Design the piece that ties the two rails of a fruit crusher together and carries one end of its removable hopper.

- The rails' inner faces are 164 mm apart. The piece is welded to both.
- Datum: its inner edge, which faces the hopper, and the middle between the rails.
- The hopper's foot flange, 92 mm long, lies flat on top between 2 and 10 mm from the inner edge. The hopper is located by this edge.
- Two M6 pivot screws for the hopper's locks stand 25.5 mm from the inner edge, 4.4 mm to one side of the middle and 40.6 mm to the other. Each is secured by a nut underneath, 10 mm across flats.
- Load: 125 N down.
- Wet, outdoor use.
- Two per machine, 8,000 a year.

The hopper needs a flat seat and the screws need metal to stand in, so a plain flat bar does both jobs. It is S235, 31.75 x 4.76 mm, sawn to 164 mm, drilled, welded in and coated with the frame.

The width follows from the screws. At 25.5 mm from the inner edge they leave 6.25 mm to the outer one, just enough for the nut's 5.8 mm corner radius.

As a simple beam the bar sees 125 × 164 / 4 = 5.1 N m. Through a screw hole, where 25.15 mm of width is left, that is about 54 MPa, far below the yield of 235. The welded ends lower it further.

The screw holes are 6.6 mm, since 6.0 mm would leave an M6 screw no clearance once the bar is coated. A screw can shift 0.3 mm in them at most, which brings the nut's corners to 6.1 mm from the hole's centre, still within the 6.25 mm to the edge.

The same piece turned over serves the other end of the hopper, since the holes go straight through.

The model, in OpenSCAD:

```openscad
// Cross member.

$fn = 96;

RAIL_GAP = 164;
CROSS_W = 31.75;
CROSS_T = 4.76;
CROSS_GAP = 163;
M6_CLEAR = 6.6; // room for the screw after coating
SHEET = 0.91;
THROAT_Y = 124;
SKIRT_PLAY = 1;
COVER_Y = RAIL_GAP / 2 - SKIRT_PLAY;
ROLLER_Y = COVER_Y - SHEET - THROAT_Y / 2;
LOCK_X = 107;
LOCK_PITCH = 45;
CROSS_HOLES = [for (s = [-1, 1]) [LOCK_X - CROSS_GAP / 2, ROLLER_Y + s * LOCK_PITCH / 2]];

eps = 0.01;

module cross_member() {
    difference() {
        translate([0, -RAIL_GAP / 2, -CROSS_T / 2])
            cube([CROSS_W, RAIL_GAP, CROSS_T]);
        for (p = CROSS_HOLES)
            translate(p)
                cylinder(d = M6_CLEAR, h = CROSS_T + 2 * eps, center = true);
    }
}

cross_member();
```
